- Lid on the back of a robot's elbow, over a motor's end and a loop of moving cables.
- Coordinates from the elbow's joint axis: x across, y rearward, z up, in mm.
- Seat: flat face at y 54. Its outline is drawn round circles of radius 46 at (0, 38) and 12 at (±11, −40).
- Threads in that face: M4 at (±28, 67), (±29, −3), (0, −46.5).
- A foam gasket lies between, 2 mm thick when free and 1.3 in use.
- Motor: round end, Ø37, centred at (0, 5), reaching y 62.
- Upper arm: as the elbow bends, the arm's rounded crest passes behind the lid, 109 from the joint axis at its nearest.
- Coolant spray and dust, IP65. Opened to reach the motor's plugs.
- 800 a year.

The motor stands 8 mm out of the elbow, so a flat plate won't close it; the lid has to be a shallow dish. I mould it in ABS, 18 mm high and 2.8 mm thick at the rim and in the face. The sloping wall is thinner, down to 1.9 mm where the slope begins at the top, which is still a usual wall for ABS. The face's inside lies at y 70.5, 8.5 mm behind the motor.

The two middle screws come closest to the motor. With pockets of 12 mm across, the plastic round them stays about 3 mm off the motor's end.

For the first 5 mm the wall is nearly upright, above the gasket. Then it slopes in to a smaller face, which gives draft and clears the upper arm. The lid's farthest edge sweeps 103 mm from the joint axis, 6 mm short of the arm; with upright walls to the full 18 mm it would sweep 111.5 mm and hit.

Screw holes are made for pressed-in brass sleeves, 6.2 mm outside. The metal takes the clamp, so the plastic can't creep and the gasket keeps its 1.3 mm. Each sleeve's head rests on 4 mm of plastic.

CAD program (FreeCAD, mm):

```python
"""Elbow cap. Its rim is on x = 0, which is y 55.3 in the brief. Here x points rearward and z up, and y is the brief's x reversed."""

import math
import FreeCAD as App
import Part
from FreeCAD import Vector

J4_RISE = 38  # from the elbow's joint axis up to the centre of the cap's large circle
DRAFT = math.tan(math.radians(1.2))  # on the screw pockets and the plastic round them
FOAM_SQUEEZED = 1.3
COVER_WALL, COVER_SEAT = 2.8, 4
LIMITER = (4.8, 6.2, COVER_SEAT + FOAM_SQUEEZED)  # bore (ISO 273 coarse), outside, length under its head: a screw clamps this sleeve, which sets the foam's squeeze
LIMITER_HOLE = (LIMITER[1] - 0.2, LIMITER[1] - 0.1)  # at its narrow and its wide end; the sleeve's knurl bites into it
ELBOW_RIM = [(0, J4_RISE, 46), (-11, -40, 12), (11, -40, 12)]
ELBOW_FACE = [(0, 32, 35), (-8, -33, 9), (8, -33, 9)]
ELBOW_LEVELS = [(0, 0), (5, 0.02), (18, 1)]
ELBOW_SCREWS = [(-28, 67), (-29, -3), (0, -46.5), (29, -3), (28, 67)]
ELBOW_POCKET = 6


def inset(circles, by):
    return [(u, v, r - by) for u, v, r in circles]


def string(circles):
    """Start, middle and end of each arc of a string drawn counter-clockwise round the circles."""
    leaves = [math.atan2(b[1] - a[1], b[0] - a[0]) - math.acos((a[2] - b[2]) / math.dist(a[:2], b[:2])) for a, b in zip(circles, circles[1:] + circles[:1])]
    arcs = []
    for (u, v, r), start, end in zip(circles, leaves[-1:] + leaves[:-1], leaves):
        sweep = (end - start) % math.tau
        arcs.append([(u + r * math.cos(start + sweep * t), v + r * math.sin(start + sweep * t)) for t in (0, 0.5, 1)])
    return arcs


def outline(circles, level):
    arcs = [[Vector(level, u, v) for u, v in arc] for arc in string(circles)]
    edges = []
    for arc, after in zip(arcs, arcs[1:] + arcs[:1]):
        edges += [Part.Arc(*arc).toShape(), Part.makeLine(arc[2], after[0])]
    return Part.Wire(edges)


def stack(levels):
    """A solid ruled through outlines, each given as (level, circles)."""
    return Part.makeLoft([outline(circles, level) for level, circles in levels], True, True)


def cone(spot, r1, r2, start, end):
    """A cone along x at that spot, from one level to another."""
    return Part.makeCone(r1, r2, end - start, Vector(start, *spot), Vector(1, 0, 0))


def cover_levels(wall=0):
    """The cover's outlines from its rim outward, or those of the room inside it."""
    levels = [(x, [tuple(a + (b - a) * share for a, b in zip(p, q)) for p, q in zip(ELBOW_RIM, ELBOW_FACE)]) for x, share in ELBOW_LEVELS]
    height, face = levels.pop()
    if wall:
        return [(x, inset(circles, wall * (1.15 if x else 1))) for x, circles in levels] + [(height - wall, inset(face, wall * 0.6))]
    return levels + [(height - 1.5, inset(face, -0.8)), (height - 0.4, inset(face, 0.2)), (height, inset(face, 1.5))]


def cover_outside():
    """A cover as one solid, its rim on x = 0, with the pockets of its screws."""
    top = ELBOW_LEVELS[-1][0] + 1
    outside = stack(cover_levels())
    for spot in ELBOW_SCREWS:
        outside = outside.cut(cone(spot, LIMITER_HOLE[0] / 2, LIMITER_HOLE[1] / 2, -1, COVER_SEAT))
        outside = outside.cut(cone(spot, ELBOW_POCKET, ELBOW_POCKET + top * DRAFT, COVER_SEAT, top))
    return outside.removeSplitter()


def cover_room():
    top, boss = ELBOW_LEVELS[-1][0], ELBOW_POCKET + COVER_WALL - 0.6
    room = stack(cover_levels(COVER_WALL))
    for spot in ELBOW_SCREWS:
        room = room.cut(cone(spot, boss, boss + top * DRAFT, -1, top))
    return room.removeSplitter()


result = cover_outside().cut(cover_room()).removeSplitter()
Part.show(result)
```
